- Part of the tiller by which one person steers a glazing robot; two of these, 50 apart, form its arm.
- Datum: the steering spindle's axis and the underside of the tiller foot.
- Foot: a 50 mm square steel bar that reaches 130 behind the axis. The sides sit against its flanks.
- Strap: 3 thick and 50 wide, welded between the sides and flush with their front edges. Its lower end lies on top of the foot.
- Handle unit: bought, with a 50 wide tang between the sides. Two M6 screws enter from each side, 325 behind and 326 up, and 296 behind and 302 up.
- Below the foot, ballast reaches to 55 under the datum and 263 behind the axis. The arm swings over it, 90° each way.
- Load: someone leans on the handles with 1 kN, 650 behind the axis.
- Used outdoors by many hands.
- 300 a year.

The handle sits about as high above the foot as it lies behind the spindle, so the arm must climb steeply once it has left the foot. The side is an S: level where it meets the end of the foot, then rising at 75°, then flattening to 20° at the handle.

In plate this curve costs nothing extra, since the laser cuts it. A bent tube would need two bends and a welded socket for the tang.

The tightest place is the end of the foot. There 1 kN acts on a lever of 0.52 m. Two plates 5 thick and about 55 high give roughly 105 MPa, which S355 carries without counting anything welded between them. Above that the plate widens to 80, and it is still about 75 wide at the handle, so the screw holes cost no strength that matters. These are 6.6 clearance holes.

Left square, the plate's lower corner at the handle could cut a hand: it would lie 375 behind and 307 up, about 15 below the handle's shell. So it is rounded to a radius of 10. This takes 10.5 of straight edge, and the plate can't grow longer, since the shell begins about 1 behind its end. The bend before the corner therefore has a radius of only 115, which leaves 12 straight. The edges of both faces are broken by 0.5, which also helps the paint to hold outdoors.

The model, in build123d:

```python
"""Tiller side. x runs forward from the spindle's axis and y up from the floor, so the foot's underside is at y = 720; z is the plate's thickness."""

from math import cos, radians, sin, tan
from build123d import *

CLEAR = {3: 3.2, 4: 4.5, 5: 5.5, 6: 6.6, 8: 9, 10: 11, 12: 13}
FOOT_Z = 720
FOOT_W = 50
TILLER_X, TILLER_T, TILLER_TURNS = -105, 5, (75, 55)
TILLER_FRONT, TILLER_BACK = (75, 125, 215, 2), (165, 106, 115, 12)  # radius, straight, radius, straight of each edge
TILLER_ROUND, TILLER_BREAK = 10, 0.5  # for the hands: the lower corner at the handle, and the edges of both faces
GRIP_SCREWS = ((-325, 1046), (-296, 1022))
Z = (0, 0, 1)


def polar(r, angle, about=(0, 0)):
    return about[0] + r * cos(radians(angle)), about[1] + r * sin(radians(angle))


def outline(*corners):
    """A closed outline through corners (x, y) or (x, y, radius)."""
    points = [c[:2] for c in corners]
    turn = sum(a[0] * b[1] - a[1] * b[0] for a, b in zip(points, points[1:] + points[:1]))
    with BuildSketch() as s:
        Polygon(*(points if turn > 0 else points[::-1]), align=None)
        for c in corners:
            if len(c) == 3:
                fillet(s.vertices().sort_by_distance((*c[:2], 0))[0], c[2])
    return s.sketch


def holes(d, *places, way=Z):
    """Through holes."""
    with Locations(*[Plane(at, z_dir=way) for at in places or [(0, 0)]]):
        Hole(d / 2)


def tiller_edge(z, radii):
    """One edge of the S-shaped tiller: its start, the corners of its two arcs, and its end."""
    legs = [r * tan(radians(turn / 2)) for r, turn in zip(radii[::2], TILLER_TURNS)]
    first = (TILLER_X - legs[0], z)
    second = polar(sum(legs) + radii[1], 180 - TILLER_TURNS[0], first)
    end = polar(legs[1] + radii[3], 180 - TILLER_TURNS[0] + TILLER_TURNS[1], second)
    return [(TILLER_X + 8, z), (*first, radii[0]), (*second, radii[2]), end]


with BuildPart() as p:
    start, first, second, end = tiller_edge(FOOT_Z, TILLER_BACK)
    extrude(outline(*tiller_edge(FOOT_Z + FOOT_W + 3, TILLER_FRONT), (*end, TILLER_ROUND), second, first, start), TILLER_T)
    holes(CLEAR[6], *GRIP_SCREWS)
    chamfer(p.faces().filter_by(Axis.Z).edges(), TILLER_BREAK)

result = p.part
```
